One of two jaws on a small robot gripper that picks up light objects, up to 15 g and about 20 mm across. This jaw is driven by the motor and drives its partner.

Datum: this jaw's pivot, seen from above with the fingers pointing forward.

- Pivot pin: 6 mm for 4.6 mm up from the claw's deck, then a 4.7 mm neck for 1.6 mm, then a 5.7 mm screw head.
- Motor pinion: 16 teeth, module 0.8, 20 degrees, centred 9.6 mm right and 16.6 mm behind. Reduction 2:1.
- Partner jaw: pivot 25.6 mm to the right, turning equally the other way. The pads meet midway, about 33 mm ahead.
- Backlash 0.15 mm at each mesh; travel 90 degrees.
- The motor is told to close 4 degrees past contact, so the jaw must give way there with a force of 1 to 2 N.
- Closing force is limited to 2 N at the pad. If that limit fails, the stalled motor gives 5.3 N.
- 300 a year, for indoor use.

The jaw must be a gear at one end and a spring at the other, and a single flat PLA print, 6 mm thick, does both.

The gear end is part of a 32-tooth wheel. It carries 18 teeth, the last one broad, because it meshes with the pinion behind and with the partner jaw at the side.

The arm is 7 mm wide. Six slots, 0.3 mm wide and 4.7 mm deep, enter from alternate edges and turn it into a zigzag spring. The strips between them are 1.95 mm wide. At 2 N they see 2 x 25 / 3.8 = 13 MPa. At 5.3 N it would be 35 MPa before notch effects, close to PLA's 45, so the jaw depends on the force limit. The closing force itself has to be tested.

The pad is an arc of 10.6 mm radius with eight shallow grooves. A round pad keeps a ribbed face toward the object as the jaw swings.

It prints on its top face, so the beads follow the zigzag and the web over the 6.3 mm bore lies on the bed.

The part in build123d (millimetres):

```python
"""Left jaw."""

import math
from build123d import *

MODULE, PRESSURE_ANGLE, BACKLASH = 0.8, 20, 0.15
WHEEL_TEETH = 32
TOOTH_STEP = 360 / WHEEL_TEETH
SECTOR_TEETH = 17  # half a wheel
GEAR_T = 6
RUN = 0.3  # on the diameter of a pivot
LEAD_IN = 0.4
WEB = 1.2
NECK_D = 4.7
JAW_PIN_D = 6
JAW_OUTER, JAW_INNER = 2.5, -4.5
JAW_ROOT_OUT, JAW_ROOT_IN, JAW_KNEE_OUT, JAW_KNEE_IN = 4.7, 6.5, 24, 21.7
JAW_TIP, JAW_NOTCH = (-19.2, 37.7), (-11.4, 26)
PAD_CENTRE, PAD_R, PAD_HEEL = (-10.2, 31.6), 10.6, 243
PAD_RIBS, PAD_RIB_FIRST, PAD_RIB_STEP = 8, 160, 10.5
GROOVE_R, GROOVE_DEPTH, GROOVE_STOP = 0.65, 0.3, 0.6  # the grooves end under the top face
JAW_BACK_R, JAW_CORNER_R = 25, 0.8
SLOTS, SLOT_FIRST, SLOT_PITCH, SLOT_W, SLOT_L = 6, 8, 2.25, 0.3, 4.7  # the first outer slot closes as the servo nears its stall
SLOT_MOUTH = 0.9
RIGHT_FIRST_TOOTH, END_TOOTH = 165, 6  # degrees; the left sector ends in a broad tooth
UP = (Align.CENTER, Align.CENTER, Align.MIN)
DOWN = (Align.CENTER, Align.CENTER, Align.MAX)


def polar(radius, degrees, centre=(0, 0)):
    return centre[0] + radius * math.cos(math.radians(degrees)), centre[1] + radius * math.sin(math.radians(degrees))


def root_radius(teeth):
    return MODULE * (teeth / 2 - 1.25)


def half_tooth(teeth, radius):
    """Half the angle that an involute tooth takes up at this radius, in degrees."""
    alpha, pitch_r = math.radians(PRESSURE_ANGLE), MODULE * teeth / 2
    roll = math.acos(min(1, pitch_r * math.cos(alpha) / radius))
    return math.degrees((math.pi * MODULE - BACKLASH) / 4 / pitch_r + math.tan(alpha) - alpha - math.tan(roll) + roll)


def gear_face(teeth, first, count):
    """A toothed wheel, or the sector that carries count teeth from the angle first on."""
    pitch_r, root_r = MODULE * teeth / 2, root_radius(teeth)
    radii = (root_r, pitch_r * math.cos(math.radians(PRESSURE_ANGLE)), pitch_r, pitch_r + MODULE)
    with BuildSketch(mode=Mode.PRIVATE) as gear:
        with BuildLine():
            flanks = [[polar(r, first + k * 360 / teeth + side * half_tooth(teeth, r)) for r in radii] for k in range(count) for side in (-1, 1)]
            for flank in flanks:
                Line(*flank[:2])
                ThreePointArc(*flank[1:])
            for rising, falling in zip(flanks[::2], flanks[1::2]):
                Line(rising[-1], falling[-1])
            for falling, rising in zip(flanks[1::2], flanks[2::2] + flanks[:1] * (count == teeth)):
                RadiusArc(falling[0], rising[0], -root_r)
            if count < teeth:
                Line(flanks[-1][0], flanks[0][0])
        make_face()
    return gear.sketch


def bore(diameter, depth):
    """The room of a hole that runs from z = 0 downward, with a lead-in at its mouth."""
    with BuildPart(mode=Mode.PRIVATE) as room:
        Cylinder(diameter / 2, depth, align=DOWN)
        Cone(diameter / 2, diameter / 2 + LEAD_IN, LEAD_IN, align=DOWN)
    return room.part


def journal_room(diameter, length):
    """The bearing for a journal, from its mouth at z = 0 down and through the web."""
    with BuildPart(mode=Mode.PRIVATE) as room:
        add(bore(diameter + RUN, length - WEB))
        with Locations((0, 0, WEB - length)):
            add(bore(NECK_D + RUN, WEB))
    return room.part


first = RIGHT_FIRST_TOOTH - TOOTH_STEP / 2
count = SECTOR_TEETH + 1
hand = -1

root_r, tip_r, last = root_radius(WHEEL_TEETH), MODULE * (WHEEL_TEETH / 2 + 1), first + (count - 1) * TOOTH_STEP
start = polar(root_r, first - half_tooth(WHEEL_TEETH, root_r))
ends = [polar(root_r, last + half_tooth(WHEEL_TEETH, root_r))]
if hand < 0:
    ends = [polar(root_r, last), polar(tip_r, last - half_tooth(WHEEL_TEETH, tip_r)), polar(tip_r, last + END_TOOTH)]
heel = polar(PAD_R, PAD_HEEL, PAD_CENTRE)
with BuildPart() as part:
    with BuildSketch() as plan:
        with BuildLine():
            RadiusArc(ends[-1], (JAW_OUTER, JAW_ROOT_OUT), JAW_BACK_R)
            Polyline((JAW_OUTER, JAW_ROOT_OUT), (JAW_OUTER, JAW_KNEE_OUT), JAW_TIP)
            ThreePointArc(JAW_TIP, polar(PAD_R, 190, PAD_CENTRE), heel)
            Polyline(heel, JAW_NOTCH, (JAW_INNER, JAW_KNEE_IN), (JAW_INNER, JAW_ROOT_IN), start, *ends)
        make_face()
        corners = (JAW_TIP, heel, JAW_NOTCH, (JAW_OUTER, JAW_KNEE_OUT), (JAW_INNER, JAW_KNEE_IN), (JAW_INNER, JAW_ROOT_IN), (JAW_OUTER, JAW_ROOT_OUT))
        fillet([plan.vertices().sort_by_distance(at)[0] for at in corners], JAW_CORNER_R)
        add(gear_face(WHEEL_TEETH, first, count))
        with Locations(*[(JAW_OUTER if k % 2 else JAW_INNER, SLOT_FIRST + k * SLOT_PITCH) for k in range(SLOTS)]):
            SlotOverall(2 * SLOT_L, SLOT_W, mode=Mode.SUBTRACT)
            RegularPolygon(SLOT_MOUTH / 2, 4, mode=Mode.SUBTRACT)
        if hand < 0:
            mirror(about=Plane.YZ, mode=Mode.REPLACE)
    extrude(amount=GEAR_T, dir=(0, 0, 1))
    grooves = [polar(PAD_R + GROOVE_R - GROOVE_DEPTH, PAD_RIB_FIRST + k * PAD_RIB_STEP, PAD_CENTRE) for k in range(PAD_RIBS)]
    with Locations(*[(hand * x, y) for x, y in grooves]):
        Cylinder(GROOVE_R, GEAR_T - GROOVE_STOP, align=UP, mode=Mode.SUBTRACT)
    with Locations(Rot(180, 0, 0)):
        add(journal_room(JAW_PIN_D, GEAR_T), mode=Mode.SUBTRACT)

result = part.part
```
